Design the pivot on which one digit's crank turns in a hand exoskeleton. It stands out from the inner face of an aluminium lug, which is 3 mm thick and has a countersunk M3 hole. From that face outward come a 14.0 mm acetal sleeve with 6.1 mm bore and 9.6 mm outside, then the crank, 2.5 mm thick with a 6.0 mm hole. The crank must turn freely through up to 66°, dry, with little side play. A rope pulls it with up to 39 N about 70 mm from the pivot, and leans as much as 18° sideways, so it tries to tip the crank off its plane. There are five in each device and 100 a year.

Tipping is the hard part: 39 × sin 18° × 70 = 840 N mm. A plain 6 mm pin would take that on the 2.5 mm thickness of the crank's hole. Instead the pin has an 11 mm head, so the crank is held between two broad faces, head and sleeve.

The shank is 5.93 mm, 0.07 mm under the crank's hole. It is 16.65 mm long against 14.0 + 2.5 = 16.5 mm of sleeve and crank, so 0.15 mm of side play remains when the end is drawn hard against the lug. That end is tapped M3, 6 mm deep; a countersunk screw leaves the lug's outside flush.

The head is only 0.9 mm thick. A 4.5 mm hole, 7.5 mm deep, takes out about 0.8 g. If the whole tipping moment passed through that hollow part, it would see 840 / 13.7 = 61 MPa. Stainless 303 turns well and runs dry without rusting, and one set-up on bar makes head and shank in line.

CAD program (build123d, mm):

```python
"""Crank pin. z = 0 is under its head; its tapped end, at z = 16.65, stands against the lug's inner face."""

import math
from build123d import *

CHAMFER = 0.3  # lead-in on turned pieces
TAP_CLEAR = 1.7  # a tapping drill's point goes this far past the thread
LINK_T = 2.5
LUG_IN = 15.3
CRANK_PLAY = 0.15
CRANK_THREAD = 6
CRANK_PIN_D = 5.93
CRANK_HEAD = 11
CRANK_HEAD_T = 0.9
CRANK_PIN_L, CRANK_PIN_BORE = LUG_IN + LINK_T / 2 + CRANK_PLAY - 0.05, (4.5, 7.5)  # hollow under its head


def closed(edges):
    face = Face(Wire(edges))
    return face if face.normal_at().Z > 0 else -face


def outline(points):
    """A face with straight sides; a third number rounds that corner."""
    spots, ends, edges = [Vector(p[0], p[1]) for p in points], [], []
    for k, p in enumerate(points):
        a, b = (spots[k - 1] - spots[k]).normalized(), (spots[(k + 1) % len(spots)] - spots[k]).normalized()
        r, half = p[2] if len(p) > 2 else 0, math.radians(a.get_angle(b)) / 2
        ends.append((spots[k] + a * r / math.tan(half), spots[k] + b * r / math.tan(half)))
        if r:
            edges.append(Edge.make_three_point_arc(ends[k][0], spots[k] + (a + b).normalized() * (r / math.sin(half) - r), ends[k][1]))
    return closed(edges + [Edge.make_line(ends[k - 1][1], ends[k][0]) for k in range(len(ends))])


def turned(points):
    """A round piece about z, from its half section (radius, z)."""
    with BuildPart() as piece:
        with BuildSketch(Plane.XZ):
            add(outline(points))
        revolve(axis=Axis.Z)
    return piece.part


def post_end(d, top, thread):
    """Half section of the end that a screw draws against the lug, tapped M3."""
    return [(d / 2, top - CHAMFER), (d / 2 - CHAMFER, top), (1.5, top), (1.5, top - thread), (1.25, top - thread), (1.25, top - thread - TAP_CLEAR + 0.75), (0, top - thread - TAP_CLEAR)]


r, floor = CRANK_PIN_BORE[0] / 2, CRANK_PIN_BORE[1] - CRANK_HEAD_T
hollow = [(0, floor), (r, floor - 0.6 * r), (r, -CRANK_HEAD_T)]

result = turned(hollow + [(CRANK_HEAD / 2 - CHAMFER, -CRANK_HEAD_T), (CRANK_HEAD / 2, CHAMFER - CRANK_HEAD_T), (CRANK_HEAD / 2, 0), (CRANK_PIN_D / 2, 0)] + post_end(CRANK_PIN_D, CRANK_PIN_L, CRANK_THREAD))
```
